This part carries 70 mA from a button cell to a small motor, and helps to hold the cell. Pushing the cell in by hand is the only switch, so expect 200 insertions.

Take the datum at the lower end of the solder cup on the motor's terminal, in the middle of its floor; x runs toward the cell, y outward, z up. The cup is 1.02 mm wide, 2 mm long and 0.3 mm deep, open toward +x and at the top.

The cell is 11.6 mm across, with its axis along y at x 12.7, z 4.4. Its positive face stands at y 0.6 when the cell is 5.4 mm thick. Cells can be as thin as 5.0 mm, and one may stand 0.4 mm to either side. It slides in toward the motor, down a 30° slope. An opposing contact presses on the other face.

The robot shakes the cell with about 0.05 N at 150 Hz, and contact must not break. Quantity: 20,000 a year.

Contact has to hold on the thinnest cell, and the metal must not yield on the thickest. That calls for a long, soft spring, so I bend one from 0.5 mm phosphor bronze wire. It rises from the cup, arches over toward the cell and touches its face about 3 mm from the axis.

The shape is drawn as it sits against a 5.4 mm cell. It is bent 0.85 mm further in, and at an estimated 0.46 N/mm that gives 0.39 N, or 0.30 N on a 5.0 mm cell. Stress is about 300 MPa, and about 450 MPa if the cell stands 0.4 mm toward this lead. The wire yields at 550 MPa, where soft copper would already have taken a set.

The last stretch flares outward, so the incoming cell pushes the wire aside. All bends share a 2 mm radius.

A round end could turn in the solder. I press the foot flat, 0.98 mm wide and 0.2 mm thick, so the cup places it and stops it turning.

The part in build123d (millimetres):

```python
"""Positive lead. Its origin is on the wire's axis, 0.25 mm out from the cup's floor: add 0.25 to x to measure from the brief's datum."""

import functools
from math import radians, tan
from build123d import *

BRISTLE_HEIGHT = 11.0
HEAD_T = 5.6
TAPE_T = 1.0
MOTOR_X = 3.9
CASE_FLATS = 5.0
CASE_L = 12.0
CAP_T = 0.7
TERMINAL_T = 0.2
TERMINAL_Y = 2.1
TERMINAL_BELOW = 1.5
WIRE_D, WIRE_BEND_R = 0.5, 2.0
FOOT_L, FOOT_W, FOOT_T, FOOT_RUN_OUT = 2.0, 1.96 * WIRE_D, 0.4 * WIRE_D, 1.2 * WIRE_D  # pressed flat
LEAD_KNEE_Z = 22.0
LEAD_ARCH = [(18.6, TERMINAL_Y, 26.0), (23.6, 3.3, 25.5)]
LEAD_CONTACT = (28.0, 2.8, 25.0)
LEAD_FLARE = (1.6, 1.5, 0.8)  # from the contact to the tip: the cell's lead-in
BACK_Z = BRISTLE_HEIGHT + HEAD_T
DECK_Z = BACK_Z + TAPE_T
AXIS_Z = DECK_Z + CASE_FLATS / 2
CAP_FACE = CASE_L + CAP_T
TERMINAL_FACE = MOTOR_X + CAP_FACE + TERMINAL_T


def lead_foot(side):
    """The lower end of a lead, on the wire's axis: half the wire's thickness out from the floor of its terminal's cup."""
    return Vector(TERMINAL_FACE + WIRE_D / 2, side * TERMINAL_Y, AXIS_Z - TERMINAL_BELOW)


def lead_corners(side):
    """The corners of a lead from its foot to its tip. Side -1 goes to the negative cap, 1 to the positive can."""
    foot, contact = lead_foot(1), Vector(LEAD_CONTACT)
    corners = [foot, Vector(foot.X, foot.Y, LEAD_KNEE_Z), *map(Vector, LEAD_ARCH), contact, contact + Vector(LEAD_FLARE)]
    return [Vector(x, side * y, z) for x, y, z in (corner - foot for corner in corners)]


def wire_path(corners):
    """Straights between the corners, joined by bends of one radius."""
    with BuildLine(mode=Mode.PRIVATE) as path:
        start = corners[0]
        for before, corner, after in zip(corners, corners[1:], corners[2:]):
            into, out = (corner - before).normalized(), (after - corner).normalized()
            back = WIRE_BEND_R * tan(radians(into.get_angle(out) / 2))
            Line(start, corner - into * back)
            start = corner + out * back
            TangentArc(corner - into * back, start, tangent=into)
        Line(start, corners[-1])
    return path.wire()


def wire(corners, d):
    """The round part of a lead, above its foot."""
    start = FOOT_L + FOOT_RUN_OUT
    path = wire_path([Vector(0, 0, start), *corners[1:]])
    with BuildPart(mode=Mode.PRIVATE) as rod:
        with BuildSketch(Plane.XY.offset(start)):
            Circle(d / 2)
        sweep(path=path)
    return rod.part


@functools.cache
def make_positive_lead():
    """The flat foot lies flush with the wire's back, in the terminal's cup, which places the lead and keeps it from turning."""
    round_part = wire(lead_corners(1), WIRE_D)
    with BuildPart() as lead:
        with BuildSketch(Plane.XY.offset(FOOT_L)) as flat:
            with Locations((-WIRE_D / 2, 0)):
                SlotOverall(FOOT_W, FOOT_T, rotation=90, align=(Align.CENTER, Align.MAX))
        with BuildSketch(Plane.XY.offset(FOOT_L + FOOT_RUN_OUT)):
            Circle(WIRE_D / 2)
        loft()
        extrude(flat.sketch, amount=-FOOT_L)
        add(round_part)
    return lead.part


result = make_positive_lead()
```
